At the driven end of a ball-screw axis one part must hold both the screw's bearings and the servo motor. Take the screw's shoulder as zero, x toward the nut. Two angular contact bearings, 28 mm outside and 8 wide each, sit from x = -16 to 0 and must be clamped axially. A jaw coupling, 30 mm across and 35 long, is centred at x = -55.5; its clamp screws need a key from the side. The motor has a 60 mm flange at x = -87, a 50 mm pilot and four M5 on a 70 mm circle. The part stands in a channel 62 mm wide, 31 mm below the axis, with M5 screws from beneath at x = -64 and -4, y = ±24, and a 6 mm dowel at x = -8. A buffer with an M4 stud faces the carriage 31.5 mm above the axis. Peak thrust is 540 N, torque 1.9 N·m. Quantity: 20 yearly.

Motor and screw must be in line, or the coupling loads the bearings. Two separate brackets would need aligning on every bench. One block holds both, and the 50 mm pilot and the 28 mm bearing seat are bored from the same side in one set-up.

It is milled from 6061, 93 mm long, 61.9 wide and 71 high, which leaves 0.1 mm in the channel. The bearings rest on a 6 mm lip with a 22 mm hole for the screw. Their seat is 17.5 mm deep for 16 mm of bearings, so a cap can enter and press on the outer rings. Four 4.5 mm holes beside the seat take the cap's screws from the nut's side, where a key reaches.

A window 44 × 32 mm passes through both sides for the coupling's clamp screws. The pilot bore leaves 6 mm of wall at the sides and below.

The block rises 40 mm above the axis, so the buffer's thread has 8.5 mm of metal over its centre. One dowel and the channel's sides place it.

CAD program (build123d, mm):

```python
"""Motor bracket. About the screw's shoulder; the motor's pilot and the bearing seat are bored in line."""

import math
from build123d import *

DOWN = (0, 0, -1)
RIGHT = (1, 0, 0)
LEFT = (-1, 0, 0)
PITCH = {3: 0.5, 4: 0.7, 5: 0.8, 6: 1, 8: 1.25}  # ISO metric coarse
CLEAR = {3: 3.4, 4: 4.5, 5: 5.5, 6: 6.6, 8: 9}
LEAD_IN = 0.5


def grid(xs, ys, zs):
    """Every point with one of xs, ys and zs; a single number stands for itself."""
    xs, ys, zs = (v if isinstance(v, (tuple, list, range)) else [v] for v in (xs, ys, zs))
    return [(x, y, z) for x in xs for y in ys for z in zs]


def span(size, middle=0):
    return middle - size / 2, middle + size / 2


def shift(points, by):
    return [tuple(a + b for a, b in zip(p, by)) for p in points]


BASE_FLOOR = 12
CHANNEL_W = 62
RAIL_SEAT = 39
GUIDE_H = 28
SCREW_H = 43
CARRIAGE_T = 15
CARRIAGE_H = RAIL_SEAT + GUIDE_H
BUFFER_UP = CARRIAGE_H + CARRIAGE_T / 2 - SCREW_H
FIXED_LIP = 6
FIXED_BORE = 28
BRACKET_W, BRACKET_Z = CHANNEL_W - 0.1, (BASE_FLOOR - SCREW_H, 40)
MOTOR_FACE = -87
MOTOR_PILOT = 50
MOTOR_PCD = 70
MOTOR_HOLES = grid(0, span(MOTOR_PCD / math.sqrt(2)), span(MOTOR_PCD / math.sqrt(2)))
CAP_SEAT = -17.5
CAP_HOLES = grid(0, span(26), span(26))
COUPLING_WINDOW = (-54, 44, 32, 9)  # middle, long, high, corner
BRACKET_FEET, BRACKET_DOWEL = grid((-64, -4), span(48), 0), (-8, 0, 0)


def facing(points, way):
    return [Plane(p, z_dir=way).location for p in points]


def block(x, y, z, mode=Mode.ADD):
    """A box between the two values of x, y and z."""
    with Locations((min(x), min(y), min(z))):
        Box(abs(x[1] - x[0]), abs(y[1] - y[0]), abs(z[1] - z[0]), align=Align.MIN, mode=mode)


def holes(points, way, d, depth):
    """Holes whose mouths lie at points and look along way."""
    with Locations(*facing(points, way)):
        Cylinder(d / 2, depth, align=(Align.CENTER, Align.CENTER, Align.MAX), mode=Mode.SUBTRACT)


def tapped(points, way, m, depth, pitch=None):
    """Blind threads, drilled three pitches deeper."""
    pitch = pitch or PITCH[m]
    holes(points, way, m, depth)
    holes(points, way, round(m - pitch, 1), depth + 3 * pitch)


def seats(points, way, d, depth):
    """Reamed or bored holes with a lead-in."""
    holes(points, way, d, depth)
    with Locations(*facing(points, way)):
        Cone(d / 2 - LEAD_IN, d / 2 + LEAD_IN, 2 * LEAD_IN, align=(Align.CENTER, Align.CENTER, Align.MAX), mode=Mode.SUBTRACT)


def windows(plane, points, long, wide, corner, depth):
    """Rounded rectangles cut from plane against its normal."""
    with BuildSketch(plane) as cut:
        with Locations(*points):
            RectangleRounded(long, wide, corner) if 2 * corner < wide else SlotOverall(long, wide)
    extrude(cut.sketch, -depth, mode=Mode.SUBTRACT)


with BuildPart() as bracket:
    block((MOTOR_FACE, FIXED_LIP), span(BRACKET_W), BRACKET_Z)
    seats([(MOTOR_FACE, 0, 0)], LEFT, MOTOR_PILOT, CAP_SEAT - MOTOR_FACE)
    seats([(CAP_SEAT, 0, 0)], LEFT, FIXED_BORE, -CAP_SEAT)
    holes([(0, 0, 0)], LEFT, 22, FIXED_LIP)
    windows(Plane.XZ.offset(BRACKET_W / 2), [(COUPLING_WINDOW[0], 0)], *COUPLING_WINDOW[1:], BRACKET_W)
    tapped(shift(MOTOR_HOLES, (MOTOR_FACE, 0, 0)), LEFT, 5, 10)
    holes(shift(CAP_HOLES, (FIXED_LIP, 0, 0)), RIGHT, CLEAR[4], FIXED_LIP - CAP_SEAT)
    tapped([(FIXED_LIP, 0, BUFFER_UP)], RIGHT, 4, 11)
    tapped(shift(BRACKET_FEET, (0, 0, BRACKET_Z[0])), DOWN, 5, 10.5)
    seats(shift([BRACKET_DOWEL], (0, 0, BRACKET_Z[0])), DOWN, 6, 10)

result = bracket.part
```
